A medium-voltage fuse support needs a back that carries two porcelain posts in a dry indoor cubicle and earths itself through its mountings. From its centre, the cubicle's bolts lie on 117 x 528 mm, need 16 mm holes, and clamp it against earthed spacers 12.7 mm long and up to 27 mm across. The posts, 97 mm across at the foot, stand 155 mm above and below centre; each is held by two M8 screws from behind, 50.8 mm apart, the upper pair in a vertical line and the lower pair in a horizontal one. A pull on the open fuse tips the lower post outward with 114 N·m. The room is 170 mm wide and 670 high, and 600 are needed a year.

The job is a flat panel that resists bending, so I laser-cut it from mild steel: 152 x 570 x 6 mm. The tipping moment is carried mostly by the long span above the lower post: 114 / 0.528 gives 216 N at the far bolts, and 90.5 N·m at the lower post's screws, 0.419 m below them. Their two 9 mm holes leave a 134 x 6 section there, so that is 113 MPa, against 235 yield. At 4 mm it would be 253, past yield.

The post holes are 9 mm for the M8 screws, one pair turned to match each post. Powder coat would insulate the plate from its spacers, so the four mounting holes get spot faces on the back, 28 mm across and 0.3 deep. They are masked and stay bare, and a centred 27 mm spacer fits within them.

The model, in CadQuery:

```python
"""Base."""

import cadquery as cq

BASE_W = 152
BASE_H = 570
BASE_T = 6
MOUNT_D, MOUNT_X, MOUNT_Y = 16, 117, 528
EARTH_D, EARTH_DEPTH = 28, 0.3  # bare spot faces on the back, where the spacers bear and earth the base
CLEAR_M8 = 9
POST_PITCH = 310
BOLT_CIRCLE = 50.8

# insulator bolts
bolts = []
for offset in (-BOLT_CIRCLE / 2, BOLT_CIRCLE / 2):
    bolts += [(0, POST_PITCH / 2 + offset), (offset, -POST_PITCH / 2)]

base = (
    cq.Workplane("XY")
    .rect(BASE_W, BASE_H)
    .rarray(MOUNT_X, MOUNT_Y, 2, 2)
    .circle(MOUNT_D / 2)
    .pushPoints(bolts)
    .circle(CLEAR_M8 / 2)
    .extrude(BASE_T)
)
spot_faces = (
    cq.Workplane("XY")
    .rarray(MOUNT_X, MOUNT_Y, 2, 2)
    .circle(EARTH_D / 2)
    .extrude(EARTH_DEPTH)
)

result = base.cut(spot_faces)
```
